- Closes the gap where an exercise bike's seat tube leaves its plastic housing. Sweat should stay out, and housing and tube must not rattle.
- Tube: painted steel, 60 x 30 mm, corners of 3 mm radius.
- Opening in the housing: about 67 x 36.4 mm with square corners, in a 3 mm wall made of two halves that close round the tube from left and right.
- The wall there lies 6 degrees off square to the tube in side view, and falls away 7 degrees to left and right of the seam between the halves.
- Carries no load and should stay in place by itself while the housing is closed.
- One per bike, 20,000 a year.

A soft ring that grips the tube meets every point without a fastener. EPDM rubber stands sweat and does not harden quickly indoors.

The bore is 59 x 29 mm, 1 mm less than the tube each way, so the ring is stretched on and holds by its own tension. Its wall is 3.5 mm. On the tube it measures close to 67 x 37 mm, which fills the opening along its four sides, and the two halves squeeze it lightly as they close.

The ring's outside corners have a radius of only 0.5 mm, so that they fill the opening's, which are square. A radius of 6 mm, which would keep the wall even round the tube's corners, leaves a gap of about 2 mm at each of the four, and sweat can run through it into a housing that holds mains wiring. The bore's corners are rounded to 2.5 mm, to suit the tube.

The section is constant, so it is extruded and cut to length, with no mould to pay for. Both cuts are made at 6 degrees, parallel to the housing in side view. As the housing falls away to left and right, the edge that shows grows from about 2 mm at the seam to about 4 mm at the sides. At 12 mm it is four times as long as the wall is thick, which allows for error in where the housing sits along the tube.

The part in FreeCAD (millimetres):

```python
"""Seat collar."""

import math

import FreeCAD as App
import Part
from FreeCAD import Vector

SEAT_TUBE = (60, 30, 2, 3)
COLLAR_WALL = 3
COLLAR_CORNER = 0.5  # outside radius, to fill the square corners of the housing's opening
SEAT_COLLAR = (466, 478, (6, 6))


def oblong(w, h, r, start, end):
    box = Part.makeBox(w, h, end - start, Vector(-w / 2, -h / 2, start))
    upright = [e for e in box.Edges if abs(e.tangentAt(e.FirstParameter).z) > 0.9]
    return box.makeFillet(r, upright)


def tube(section, start, end, mitres=(0, 0)):
    w, h, wall, r, bore_r = section
    outer = oblong(w, h, r, start - 50, end + 50)
    inner = oblong(w - 2 * wall, h - 2 * wall, bore_r, start - 50, end + 50)

    # side view between the two mitred ends, wider than the tube
    low, high = (w * math.tan(math.radians(mitre)) for mitre in mitres)
    side = Part.makePolygon([
        Vector(-w, -h, start - low),
        Vector(w, -h, start + low),
        Vector(w, -h, end + high),
        Vector(-w, -h, end - high),
        Vector(-w, -h, start - low),
    ])
    between = Part.Face(side).extrude(Vector(0, 2 * h, 0))
    return outer.cut(inner).common(between)


def collar_section(section):
    w, h, _, r = section
    return w + 2 * COLLAR_WALL, h + 2 * COLLAR_WALL, COLLAR_WALL + 0.5, COLLAR_CORNER, r - 0.5


result = tube(collar_section(SEAT_TUBE), *SEAT_COLLAR)
Part.show(result)
```
